- Soft hand-hold on a hand truck's handle; 16,000 a year.
- Handle: aluminium tube, 27 mm outside, straight for 165 mm up to its open end, with a 1 mm outer chamfer. It rises backward, 37° above level.
- The hand pulls with up to 280 N, often gloved and wet. The fingers lie on the underside.
- It must neither turn nor creep off, and must cover the tube's end.
- Sun, rain and winter cold.

Nothing on the tube can lock the grip, so it has to hold by its own stretch. It is moulded in TPE with a bore that is too small: 26.5 mm at the mouth, narrowing to 24.6 mm at 110 mm deep. The tube stretches it by 2% at the mouth and 10% at the end. The same taper lets the core draw.

A 1 mm lead-in at the mouth starts it on the tube. A 3 mm hole through the closed end lets the air out, and lets it be blown on with compressed air.

The body is 33 mm across and 117 mm long, which leaves 3.3 mm of wall just behind the collar and a 7 mm cushion over the tube's end. A low collar, 35 mm across, marks the mouth.

Four ridges at 24 mm pitch stand 3 mm high on the underside, against the fingers. They fade out round the flanks, so the palm's side is smooth.

The model, in CadQuery:

```python
"""Grip."""

import cadquery as cq

DRAFT = 1
GRIP_D, GRIP_L, FINGERS, FINGER_PITCH, FINGER_RIDGE = 33, 117, 4, 24, 3
GRIP_BORE, GRIP_DEPTH = 26.5, 110  # as moulded; the tube stretches it by 2 to 10%
LEAD_IN, VENT_D = 1, 3  # chamfers on tube and grip, and a hole in the grip's end for the air

r = GRIP_D / 2
outline = (
    cq.Sketch()
    .polygon([(0, 0), (r + 1, 0), (r + 1, 5), (r, 8), (r, GRIP_L), (0, GRIP_L), (0, 0)])
    .vertices("not(<X or >Y)")
    .fillet(1)
    .reset()
    .vertices(">(1,10,0)")
    .fillet(11)
    .reset()
)
grip = cq.Workplane("XZ").placeSketch(outline).revolve(360, (0, 0, 0), (0, 1, 0))

# Finger ridges: beads about an axis nearer the underside, which fade into the flanks
bead = (
    cq.Sketch()
    .polygon(
        [
            (-r / 2, 9),
            (-1, 9),
            (FINGER_RIDGE, 1.5),
            (FINGER_RIDGE, -1.5),
            (-1, -9),
            (-r / 2, -9),
            (-r / 2, 9),
        ]
    )
    .vertices(">X")
    .fillet(4)
    .reset()
)
ridge = (
    cq.Workplane("XZ", origin=(r, 0, GRIP_DEPTH / 2))
    .placeSketch(bead)
    .revolve(360, (r / 3 - r, 0, 0), (r / 3 - r, 1, 0))
)
for i in range(FINGERS):
    grip = grip.union(ridge.translate((0, 0, (i - (FINGERS - 1) / 2) * FINGER_PITCH)))

grip = grip.cut(cq.Workplane("XY").circle(GRIP_BORE / 2).extrude(GRIP_DEPTH, taper=DRAFT / 2))
grip = (
    grip.faces("<Z")
    .workplane(origin=(0, 0, 0))
    .cskHole(VENT_D, GRIP_BORE + 2 * LEAD_IN, 60)
)

result = grip
```
